Closes the motorless end of a ball screw axis and supports the screw's free end. x runs outward from the frame's end face; z from the frame's underside.

Interfaces:
- Frame 90 wide, 62 high: M5 threads at y ±38.5, z 48.5 and y ±33.5, z 14.5. Dowels of 7 mm round the lower pair stand out 3 mm. The cover must be able to shift 0.2 mm any way before tightening.
- Bearing 26 × 8 on y 0, z 55.5, from x -4 to 4, free to slide; the shaft ends at x 7.5.
- Two push-in buffers, 7 mm holes at y ±22, z 55.5, projecting 5.5 mm. The carriage stops at x -13 and should clear them by 0.5.
- Guard: 76 wide, sides down to z 75, crown at z 85.5; rests at z 79.5, ends at x 8.5, M4 at x 2.5, y ±25.
- Switches 6.6 mm high enter the frame's side slots at z 27.5.
- Load plates pass at z 88.

Stop load 810 N. 3,000 a year.

A pocketed shape at 3,000 a year suits die casting: A380, with 2.5 mm walls, 3 mm ribs and draft, painted. Only the seats, the screw holes and the guard's pads are machined.

The cover is 14 mm thick. A 33 mm boss reaches 7 mm into the frame, because half the bearing lies inside it. The 26 mm H7 bore runs from x -7 to 6, so the outer ring can slide, and the cored room beyond it clears the shaft's end. The same boss carries the buffers. Their shoulders sit at x -7, so 5.5 mm of buffer leaves the 0.5 mm gap.

Dowel seats are reamed to 7.5 mm and the screw holes are 5.5, which gives about 0.24 mm of shift. The bearing sets the position and the screws' friction holds it.

The crown stops at 86 mm, under a passing load plate. Side notches 8 mm high stay wider than the switches after draft.

The part in build123d (millimetres):

```python
"""Idle cover."""

import functools
import math
from build123d import *

AXIS_Z = 55.5  # height of the ball screw
PITCH = {3: 0.5, 4: 0.7, 5: 0.8, 6: 1.0}  # ISO coarse threads
DRILL_POINT = 140
LEAD_IN = 0.4  # chamfer on seats and edges
PROFILE_W = 90
PROFILE_H = 62
SLOT_DEEP = 4.6
SENSOR_SLOT_Z = 27.5
UPPER_SCREW, LOWER_SCREW = (38.5, 48.5), (33.5, 14.5)  # y, z of the end covers' M5 screws
END_SCREWS = [(side * y, z) for y, z in (UPPER_SCREW, LOWER_SCREW) for side in (-1, 1)]
DOWELS = [(side * LOWER_SCREW[0], LOWER_SCREW[1]) for side in (-1, 1)]
DOWEL_D = 7
DOWEL_SEAT = 4  # pressed to the floor of an H7 seat in the profile; the cover's seat is as deep
DOWEL_SLIP = 0.5  # the cover's seats are reamed this much over, so that its bearing can follow the nut's line
CARRIAGE_W = 100
JOURNAL_D = 10
FLOATING_BEARING = (JOURNAL_D, 26, 8, 15.1, 22, 4.8)  # 6000
ARCH_R = 180
TOP_W = 76
TOP_LIP_Z = 75
TOP_LAND_Z = 79.5
TOP_GAP = 0.5  # to the end covers
TOP_SCREW_Y = 25
TOP_SCREW_END = 6
END_W, END_BOTTOM, END_SHOULDER = 89, 0.5, 6
END_DRAFT, EDGE_R = 1, 0.8
END_WALL, RIB, CAST_R, ROOT_R = 2.5, 3, 1.5, 0.5
CAST_STOCK = 0.4
SCREW_CORE_D = 4.8
END_SINK, END_NOTCH, IDLE_SINK_D = 5.2, 6, 11
DRIVE_SINK_D = 9.5  # only for the cover at the motor's end, which shares this code
END_HOLE = 5.5
SCREW_BOSS_D, DOWEL_BOSS_D, SINK_BOSS_D, BUFFER_BOSS_D, MOTOR_BOSS_D = 10, 12, 16, 11.5, 11
POCKET_CROWN = 86.5  # the coring ends just over the top cover's end
PAD_W, PAD_H, PAD_THREAD = 7, 6.5, 9  # under the top cover's screws
IDLE_T, IDLE_CROWN, IDLE_STEP = 14, 86, 9
IDLE_BOSS_D, IDLE_BOSS_L, IDLE_BORE_END, IDLE_PAD_L, IDLE_DRAFT = 33, 7, 6, 3, 3
RECESS_D, RECESS_Z, RECESS_DEEP = 65, 42, 1.3
CABLE_NOTCH_H = 8  # with its draft it stays wider than the sensor slot
DRIVE_T = 30
MOTOR_PCD = 64
MOTOR_HOLES = [(MOTOR_PCD / 2 * y, AXIS_Z + MOTOR_PCD / 2 * z) for y, z in ((1, 0), (0, 1), (-1, 0), (0, -1))]
BUFFER_Y = 22
BUFFER_D = 10
BUFFER_SEAT_D, BUFFER_SEAT = 7, 6
HIGH = (Align.CENTER, Align.CENTER, Align.MAX)


def rounded(corners):
    """A polygon from corners (u, v) or (u, v, radius)."""
    with BuildSketch() as shape:
        Polygon(*[c[:2] for c in corners], align=None)
        for radius in sorted({c[2] for c in corners if len(c) == 3}):
            places = [c[:2] for c in corners if c[2:] == (radius,)]
            fillet([v for v in shape.vertices() if any(math.dist((v.X, v.Y), p) < 1e-6 for p in places)], radius)
    return shape.sketch


def symmetric(half):
    """A section from the corners of its right half, listed upward."""
    return rounded([*half, *[(-c[0], *c[1:]) for c in reversed(half)]])


def arch(crown, radius=ARCH_R):
    with BuildSketch() as disc:
        with Locations((0, crown - radius)):
            Circle(radius, align=(Align.CENTER, Align.CENTER))
    return disc.sketch


def across(x, toward=1):
    """Places on the plane at x, facing +x or -x."""
    return lambda y, z: Location(Plane(origin=(x, y, z), x_dir=(0, toward, 0), z_dir=(toward, 0, 0)))


def point_length(d):
    return d / 2 / math.tan(math.radians(DRILL_POINT / 2))


def drilled_depth(size, thread):
    """Core holes go three pitches past the thread."""
    return thread + 3 * PITCH[size]


def drilled(d, depth):
    """A blind hole from z = 0 down, with its drill point."""
    with BuildPart() as hole:
        with BuildSketch(Plane.XZ):
            Polygon((0, 0), (0, -depth - point_length(d)), (d / 2, -depth), (d / 2, 0), align=None)
        revolve(axis=Axis.Z)
    return hole.part


def tapped(size, thread, depth=None):
    """A blind thread from z = 0 down, in its core hole."""
    with BuildPart() as hole:
        add(drilled(size - PITCH[size], depth or drilled_depth(size, thread)))
        Cylinder(size / 2, thread, align=HIGH)
    return hole.part


def lead_in(d, edge=LEAD_IN):
    """The chamfer at the mouth of a bore, from z = 0 down."""
    with BuildPart() as mouth:
        Cone(d / 2, d / 2 + edge, edge, align=HIGH)
    return mouth.part


def cored(d, depth, angle):
    """A cast hole from z = 0 down."""
    with BuildPart() as hole:
        Cone(d / 2 - depth * math.tan(math.radians(angle)), d / 2, depth, align=HIGH)
        fillet(hole.edges().group_by(Axis.Z)[0], ROOT_R)
    return hole.part


def drafted(sketch, depth, angle, x=0, toward=1):
    """A sketch in y and z, symmetric about y = 0, drawn out from the plane at x with a draft."""
    with BuildPart() as prisms:
        for face in sketch.faces():
            with BuildPart() as prism:
                extrude(face, depth, dir=(0, 0, 1))
                draft(prism.faces().filter_by(Plane.XY, reverse=True), Plane.XY, angle)
    return across(x, toward)(0, 0) * prisms.part


def end_outline(crown):
    side, upper = END_W / 2, TOP_W / 2 + 0.3
    with BuildSketch() as outline:
        add(symmetric([(side, END_BOTTOM, 2), (side, PROFILE_H, 2), (upper, PROFILE_H + END_SHOULDER, 6), (upper, crown + 1)]))
        add(arch(crown), mode=Mode.INTERSECT)
        fillet(outline.vertices().filter_by(lambda v: abs(v.X) > upper - 1 and v.Y > TOP_LAND_Z), 2)
    return outline.sketch


def rib(start, end):
    with BuildSketch() as bar:
        SlotCenterPoint(tuple((a + b) / 2 for a, b in zip(start, end)), end, RIB)
    return bar.sketch


def end_pockets(boss_d, notched):
    """What is cored out between the walls, bosses and ribs."""
    inner, upper, axis = END_W / 2 - END_WALL, TOP_W / 2 - END_WALL, (0, AXIS_Z)
    pad_in, pad_out, pad_low, land = TOP_SCREW_Y - PAD_W / 2, TOP_SCREW_Y + PAD_W / 2, TOP_LAND_Z - PAD_H, TOP_LAND_Z + CAST_STOCK
    with BuildSketch() as metal:
        with Locations(LOWER_SCREW):
            Circle(DOWEL_BOSS_D / 2)
        with Locations((END_W / 2, UPPER_SCREW[1])):
            SlotCenterToCenter(END_W - 2 * UPPER_SCREW[0], SCREW_BOSS_D)
        with Locations((BUFFER_Y, AXIS_Z)):
            Circle(BUFFER_BOSS_D / 2)
        add(rounded([  # the pad, on a strut from the wall
            (pad_in, land, CAST_R), (pad_in, pad_low, CAST_R), (pad_out - 1, pad_low, 4), (TOP_W / 2, pad_low - RIB - 1),
            (TOP_W / 2, pad_low - 1), (pad_out, pad_low + RIB - 0.5), (pad_out, land, CAST_R),
        ]))
        for start, end in ((LOWER_SCREW, (END_W, LOWER_SCREW[1])), (LOWER_SCREW, axis), (UPPER_SCREW, (BUFFER_Y, AXIS_Z))):
            add(rib(start, end))
        if notched:  # wall behind the cable notch, which runs down into the dowel's boss
            back, high = END_W / 2 - SLOT_DEEP - END_WALL, SENSOR_SLOT_Z + CABLE_NOTCH_H / 2 + END_WALL
            add(rounded([(back, LOWER_SCREW[1]), (END_W, LOWER_SCREW[1]), (END_W, high), (back, high, END_WALL)]))
        mirror(about=Plane.YZ)
        add(rib((0, 0), axis))
        with Locations(axis):
            Circle(boss_d / 2)
    with BuildSketch() as pockets:
        add(symmetric([(inner, END_BOTTOM + END_WALL), (inner, PROFILE_H - 1), (upper, PROFILE_H - 1 + END_SHOULDER, 8), (upper, POCKET_CROWN + 1)]))
        add(arch(POCKET_CROWN), mode=Mode.INTERSECT)
        add(metal.sketch, mode=Mode.SUBTRACT)
        offset(amount=-CAST_R)  # in and out again rounds every corner
        offset(amount=CAST_R)
    return pockets.sketch


def end_casting(thick, crown, step, floor, boss_d, boss_l, inner_draft, notched=False, motor=False):
    """What both end covers share. The one for the motor has stock in its counterbores, and its buffers stand on the joint's level."""
    sink_d, sink = (DRIVE_SINK_D - 2 * CAST_STOCK, END_SINK - CAST_STOCK) if motor else (IDLE_SINK_D, END_SINK)
    buffer_l = 0 if motor else boss_l
    with BuildSketch() as raised:  # the floor is raised behind the counterbores
        for y, z in END_SCREWS:
            with Locations((math.copysign(END_W / 2, y), z)):
                SlotCenterToCenter(END_W - 2 * abs(y), SINK_BOSS_D)
        Rectangle(END_W - 1.5, 2 * PROFILE_H, mode=Mode.INTERSECT)
    with BuildSketch() as bosses:  # the bearing's boss reaches into the profile; it carries the buffers or gives way to them
        with Locations((0, AXIS_Z)):
            Circle(boss_d / 2)
            with GridLocations(2 * BUFFER_Y, 0, 2, 1):
                if motor:
                    Circle(BUFFER_D / 2 + 0.5, mode=Mode.SUBTRACT)
                else:
                    Circle(BUFFER_BOSS_D / 2)
        fillet(bosses.vertices().filter_by(lambda v: abs(v.Y - AXIS_Z) > 0.1), CAST_R)
    with BuildSketch() as notches:  # the upper counterbores open to the side
        with Locations(*[(way * END_W / 2, UPPER_SCREW[1]) for way in (-1, 1)]):
            Rectangle(END_W - 2 * UPPER_SCREW[0], END_NOTCH)
    with BuildPart() as coring:
        add(drafted(end_pockets(boss_d, notched), floor, inner_draft))
        fillet(coring.edges().group_by(Axis.X)[-1], ROOT_R)
    with BuildPart() as casting:
        add(drafted(end_outline(crown), thick, END_DRAFT))
        fillet(casting.edges().group_by(Axis.X)[-1], EDGE_R)
        add(coring.part, mode=Mode.SUBTRACT)
        add(drafted(raised.sketch, 2, 40, floor + 0.5, -1))
        add(top_cover_room(step, inner_draft), mode=Mode.SUBTRACT)
        add(drafted(bosses.sketch, boss_l, 4, toward=-1))
        with Locations(*[across(-buffer_l, -1)(way * BUFFER_Y, AXIS_Z) for way in (-1, 1)]):
            add(cored(BUFFER_SEAT_D - 2 * CAST_STOCK, buffer_l + floor, inner_draft), mode=Mode.SUBTRACT)
        if motor:  # bosses behind the motor's threads
            with Locations(*[across(floor + 1)(y, z) for y, z in MOTOR_HOLES]):
                add(cored(MOTOR_BOSS_D, floor - step - 0.5, 3))
        with Locations(*[across(thick)(y, z) for y, z in END_SCREWS]):
            add(cored(sink_d, sink, 4), mode=Mode.SUBTRACT)
        add(drafted(notches.sketch, sink, 4, thick, -1), mode=Mode.SUBTRACT)
        for face, share in ((across(0, -1), 0.7), (across(thick - sink), 0.3)):  # screw holes, cored from both halves
            with Locations(*[face(y, z) for y, z in END_SCREWS]):
                add(cored(SCREW_CORE_D, share * (thick - sink - END_WALL), 2.5), mode=Mode.SUBTRACT)
        with Locations(*[across(0, -1)(y, z) for y, z in DOWELS]):
            add(cored(DOWEL_D + DOWEL_SLIP - 2 * CAST_STOCK, DOWEL_SEAT - CAST_STOCK, 4), mode=Mode.SUBTRACT)
    return casting.part


def top_cover_room(step, angle):
    """The step that the top cover's end lies in."""
    lip = TOP_LIP_Z - TOP_GAP - step * math.tan(math.radians(angle))  # the gap is least at the step's face
    land, pad = TOP_LAND_Z + CAST_STOCK, TOP_SCREW_Y + PAD_W / 2 + RIB
    return drafted(symmetric([(pad, land + 1), (pad, lip), (CARRIAGE_W, lip), (CARRIAGE_W, 2 * land)]), step, angle)


def end_machining(step):
    """Cuts that both end covers share: screw holes, the dowels' seats and the top cover's pads."""
    with BuildPart() as cuts:
        with Locations(*[across(0, -1)(y, z) for y, z in END_SCREWS]):
            Cylinder(END_HOLE / 2, DRIVE_T, align=HIGH)
        with Locations(*[across(0, -1)(y, z) for y, z in DOWELS]):
            add(drilled(DOWEL_D + DOWEL_SLIP, DOWEL_SEAT))
            add(lead_in(DOWEL_D + DOWEL_SLIP))
        with Locations((step, 0, TOP_LAND_Z)):
            Box(step + IDLE_BOSS_L, TOP_W, 2, align=(Align.MAX, Align.CENTER, Align.MIN))
        with Locations(*[(step - TOP_GAP - TOP_SCREW_END, way * TOP_SCREW_Y, TOP_LAND_Z) for way in (-1, 1)]):
            add(tapped(4, PAD_THREAD))
    return cuts.part


@functools.cache
def idle_casting():
    with BuildSketch() as pads:  # they reach under the top cover
        with Locations(*[(way * TOP_SCREW_Y, TOP_LAND_Z + (CAST_STOCK - PAD_H) / 2) for way in (-1, 1)]):
            RectangleRounded(PAD_W, PAD_H + CAST_STOCK, CAST_R)
    with BuildSketch() as notches:  # switches and their cables pass here into the sensor slots
        with Locations(*[(way * PROFILE_W / 2, SENSOR_SLOT_Z) for way in (-1, 1)]):
            RectangleRounded(2 * SLOT_DEEP + 1, CABLE_NOTCH_H, 1)
    with BuildPart() as casting:
        add(end_casting(IDLE_T, IDLE_CROWN, IDLE_STEP, IDLE_STEP, IDLE_BOSS_D, IDLE_BOSS_L, IDLE_DRAFT, notched=True))
        add(drafted(pads.sketch, IDLE_PAD_L, 4, toward=-1))
        with Locations(across(IDLE_T)(0, RECESS_Z)):
            add(cored(RECESS_D, RECESS_DEEP, 45), mode=Mode.SUBTRACT)
        add(drafted(notches.sketch, IDLE_T, END_DRAFT, IDLE_T, -1), mode=Mode.SUBTRACT)
        with Locations(across(-IDLE_BOSS_L, -1)(0, AXIS_Z)):
            add(cored(FLOATING_BEARING[1] - 2 * CAST_STOCK, IDLE_BOSS_L + IDLE_STEP, 2.5), mode=Mode.SUBTRACT)
    return casting.part


with BuildPart() as cover:
    add(idle_casting())
    add(end_machining(IDLE_STEP), mode=Mode.SUBTRACT)
    with Locations(across(-IDLE_BOSS_L, -1)(0, AXIS_Z)):  # H7, the outer ring slides in it
        Cylinder(FLOATING_BEARING[1] / 2, IDLE_BOSS_L + IDLE_BORE_END, align=HIGH, mode=Mode.SUBTRACT)
        add(lead_in(FLOATING_BEARING[1]), mode=Mode.SUBTRACT)
        with GridLocations(2 * BUFFER_Y, 0, 2, 1):
            add(drilled(BUFFER_SEAT_D, BUFFER_SEAT), mode=Mode.SUBTRACT)

result = cover.part
```
